The spring band of a wired headset carries a sliding cup at each end. 200,000 a year. Datum: the centre of the band's curve, with angles up from the horizontal, both ends alike.

- Slider: 20 x 2.8 mm, inner face curved to radius 120. That face passes 85.2 from the centre at 54° and leaves through the band's end at 22.5°. Its slot, 4.9 wide, is free for an end stop that must hold 50 N.
- At 54° a 12 mm wide leaf spring lies behind the slider, and a guide in front is held by one 2 x 7 screw.
- End cover, 22.5° to 34.5°: two 2 x 7 screws, 24.8 apart.
- Head pad, between the end covers: 31.4 wide, its back at radius 86.5. Two tongues at each end, 29.2 over both and 21 apart to clear the slider, reach behind the cover, out to radius 88 and down to 31.6°.
- Two steel strips, 4 x 1, 12.4 either side of the middle, outer face at radius 90.5, ending at 29.6°. They carry 40% of the bending.
- The cup's arm, 34 wide at its inner face, meets the end between radii 85.5 and 96.5.
- Load: 6 N at each cup, 50 below the centre. It is sometimes forced open to 200 mm between cushions.

The band must bend every day and also house the sliders, so I make it a channel open toward the head, injection moulded in PP in its relaxed curve. PP takes the strain of being forced open without cracking, though it may set slightly.

The channel is 34 wide and 6.5 deep, with 2 mm walls. Shoulders raise the ends to radius 96.5, where the slider runs further out and the arm meets the band. Grooves 0.5 deep locate the steel strips and leave 1.5 mm of wall. The cover screws' bosses stop the strips lengthwise.

A square boss, about 4.5 mm at its root, passes through the slider's slot as the end stop and takes the guide's screw. At 50 N on the slider's inner edge it sees 50 x 4.8 / 14 = 17 MPa. Two low rails beside it keep the slider from flattening the leaf.

All screws stand at 45°, so those of one end are square to the other's. The tool opens along one set, and side cores form the other end.

The model, in FreeCAD:

```python
"""Headband."""

import FreeCAD as App
import Part
from FreeCAD import Vector
from math import cos, degrees, hypot, radians, sin, tan

WALL = 2
RIM = 1.1
PLAY = 0.2
DRAFT = 2
BOSS_D = 4.4
SOCKET_D = 6
BAND_PILOT, BAND_SCREW_L, SLANT = 1.4, 7, 45  # in the softer band; the screws of its two ends stand square to each other
BAND_IN = 85.5
BAND_OUT = 92
SHOULDER_OUT = 96.5
BAND_W = 34
SEAM = 22.5
END_WALL = 1.3
SHOULDER_END = 28
PAD_START = 34.5
LEDGE = BAND_IN + 1
FLOOR = BAND_OUT - WALL
COVER_SCREWS, COVER_SEAT, COVER_BOSS = [(-26.8, y) for y in (-12.4, 12.4)], 82.8, 83.8
MOUTH_X = -LEDGE * sin(radians(SLANT - SEAM))
SPRING_W = 4
SPRING_T = 1
SPRING_OUT = FLOOR + 0.5
SPRING_END = 29.6
SPRING_IN, SPRING_LANES = SPRING_OUT - SPRING_T, [y for x, y in COVER_SCREWS]  # the cover screws' bosses stop them lengthwise
DETENT, SLIDER_IN, TRACK_R, SLIDER_T, SLIDER_W, SLIDER_PLAY = 54, 85.2, 120, 2.8, 20, 0.15
GUIDE_X = 13.8
GUIDE_SEAT = 82.3
GUIDE_BOSS = 83.4
RAIL_Y = 9.2
RIB_T = 1.2


def radial(angle):
    """The frame on the band at this angle: x up along it, z outward."""
    upright = App.Rotation(Vector(1, 0, 1), 180)
    return App.Placement(Vector(), App.Rotation(Vector(0, 1, 0), -angle) * upright)


END = radial(SLANT)
TRACK = App.Placement(Vector(), App.Rotation(Vector(0, 1, 0), -DETENT)) * App.Placement(
    Vector(SLIDER_IN - TRACK_R, 0, 0), App.Rotation()
)  # the centre that the slider turns about


def both_sides(part, frame=END):
    """The part set into its frame, on both sides of the band."""
    side = part.copy()
    side.Placement = frame * side.Placement
    return side.fuse(side.rotated(Vector(), Vector(0, 0, 1), 180))


def polar(r, angle):
    return Vector(r * cos(radians(angle)), 0, r * sin(radians(angle)))


def posts(points, d, start, end, draft=1):
    """Round bosses or holes along z: d across at start, and wider by their draft at end."""
    height = abs(end - start)
    wide = d + 2 * height * tan(radians(draft))
    cones = [
        Part.makeCone(d / 2, wide / 2, height, Vector(x, y, start), Vector(0, 0, end - start))
        for x, y in points
    ]
    return Part.makeCompound(cones)


def arc(r0, r1, width, start, end, draft=0):
    """A curved bar about the band's centre, narrower outward by its draft."""
    outer = width / 2 - (r1 - r0) * tan(radians(draft))
    corners = [(r0, -width / 2), (r1, -outer), (r1, outer), (r0, width / 2), (r0, -width / 2)]
    section = Part.Face(Part.makePolygon([Vector(x, y, 0) for x, y in corners]))
    bar = section.revolve(Vector(), Vector(0, -1, 0), end - start)
    return bar.rotated(Vector(), Vector(0, 1, 0), -start)


def track(z0, z1, width, start, end, draft=0):
    """A curved bar along the slider's track, from z0 to z1 outside the slider's inner face."""
    bar = arc(TRACK_R + z0, TRACK_R + z1, width, degrees(start / TRACK_R), degrees(end / TRACK_R), draft)
    return both_sides(bar, TRACK)


def pilots(points, face, seat):
    return posts(points, BAND_PILOT + 0.08, face - 0.5, seat + BAND_SCREW_L + 0.55, -0.5)


def band_body(wall):
    """The band with its raised shoulders, or the room inside it."""
    low, high = polar(BAND_OUT - wall, PAD_START - wall / 4), polar(SHOULDER_OUT - wall, SHOULDER_END - wall / 2)
    # the ramp is an arc that leaves the band's outside tangentially
    tangent = Vector(low.z, 0, -low.x).normalize()
    chord = high - low
    along = Vector(chord).normalize()
    mid = low + (tangent + along) * (chord.Length / 2 / (1 + tangent.dot(along)))
    low_left, mid_left, high_left = [Vector(-p.x, 0, p.z) for p in (low, mid, high)]
    outline = Part.Wire([
        Part.Arc(low_left, Vector(0, 0, BAND_OUT - wall), low).toShape(),
        Part.Arc(low, mid, high).toShape(),
        Part.makeLine(high, Vector(110, 0, high.z)),
        Part.makeLine(Vector(110, 0, high.z), Vector(110, 0, 110)),
        Part.makeLine(Vector(110, 0, 110), Vector(-110, 0, 110)),
        Part.makeLine(Vector(-110, 0, 110), Vector(-110, 0, high.z)),
        Part.makeLine(Vector(-110, 0, high.z), high_left),
        Part.Arc(high_left, mid_left, low_left).toShape(),
    ])
    above = Part.Face(outline).translated(Vector(0, -BAND_W, 0)).extrude(Vector(0, 2 * BAND_W, 0))
    return arc(BAND_IN - wall / 2, SHOULDER_OUT - wall, BAND_W - 2 * wall, SEAM, 180 - SEAM, DRAFT).cut(above)


def rectangle(length, width, x, z):
    """A level rectangle centred on x, its length across the band."""
    corners = [(-1, -1), (1, -1), (1, 1), (-1, 1), (-1, -1)]
    return Part.makePolygon([Vector(x + i * width / 2, j * length / 2, z) for i, j in corners])


def rounded_square(side, r, x, z):
    """A level square centred on x, with rounded corners."""
    c = side / 2 - r
    corners = [
        Part.makeCircle(r, Vector(x + i * c, j * c, z), Vector(0, 0, 1), angle, angle + 90)
        for i, j, angle in [(1, 1, 0), (-1, 1, 90), (-1, -1, 180), (1, -1, 270)]
    ]
    edges = []
    for corner, following in zip(corners, corners[1:] + corners[:1]):
        edges += [corner, Part.makeLine(corner.Vertexes[-1].Point, following.Vertexes[0].Point)]
    return Part.Wire(edges)


def guide_boss():
    """The square boss that passes through leaf and slider, keys the guide, and stops the slider's way out."""
    height = 6.5
    grow = height * tan(radians(0.6))
    start = rounded_square(BOSS_D, 0.8, GUIDE_X, GUIDE_BOSS)
    end = rounded_square(BOSS_D + 2 * grow, 0.8 + grow, GUIDE_X, GUIDE_BOSS + height)
    return Part.makeLoft([start, end], True, True)


# the slider bears on its mouth
end_taper = 2 * 18 * tan(radians(0.7))
end_wall = Part.makeLoft(
    [
        rectangle(BAND_W, END_WALL + 0.4, MOUTH_X + END_WALL / 2, SHOULDER_OUT),
        rectangle(BAND_W - end_taper, END_WALL + 0.4 - end_taper, MOUTH_X + END_WALL / 2, SHOULDER_OUT - 18),
    ],
    True,
    True,
)

# each boss is tied to the side wall
bosses = posts(COVER_SCREWS, BOSS_D, COVER_BOSS, SHOULDER_OUT)
ties = Part.makeCompound([
    Part.makeBox(3, BOSS_D, SHOULDER_OUT - COVER_BOSS, Vector(x - 3 / 2, y * 1.2 - BOSS_D / 2, COVER_BOSS))
    for x, y in COVER_SCREWS
])

# rails keep the slider from flattening the leaf
rails = Part.makeCompound([
    Part.makeBox(7, RIB_T, SHOULDER_OUT - GUIDE_BOSS, Vector(GUIDE_X - 7 / 2, y - RIB_T / 2, GUIDE_BOSS))
    for y in (-RAIL_Y, RAIL_Y)
])

room = band_body(WALL)
for y in SPRING_LANES:  # grooves for the spring strips
    groove = arc(SPRING_IN, SPRING_OUT, SPRING_W + 2 * PLAY, SPRING_END, 180 - SPRING_END, DRAFT)
    room = room.fuse(groove.translated(Vector(0, y, 0)))
room = (
    room.cut(both_sides(end_wall))
    .cut(both_sides(bosses))
    .cut(both_sides(ties))
    .cut(both_sides(rails))
    .fuse(track(-5, SLIDER_T + SLIDER_PLAY, SLIDER_W + 2 * PLAY + 0.55, -55, 10, DRAFT))
    .fuse(both_sides(posts(COVER_SCREWS, SOCKET_D + 2 * PLAY, COVER_BOSS, COVER_SEAT - 5)))
    .fuse(arc(BAND_IN - 2, LEDGE, BAND_W - 2 * RIM + 0.1, SEAM - 1, 181 - SEAM, DRAFT))  # rebate for the covers and the pad
)

band = band_body(0)
outer_edges = [
    e for e in band.Edges
    if abs(e.CenterOfMass.y) > 10 and all(hypot(v.X, v.Z) > FLOOR for v in e.Vertexes)
]
band = (
    band.makeFillet(1.2, outer_edges)
    .cut(room)
    .fuse(both_sides(guide_boss()))
    .cut(both_sides(pilots(COVER_SCREWS, COVER_BOSS, COVER_SEAT)))
    .cut(both_sides(pilots([(GUIDE_X, 0)], GUIDE_BOSS, GUIDE_SEAT)))
    .removeSplitter()
)

result = band
Part.show(result)
```
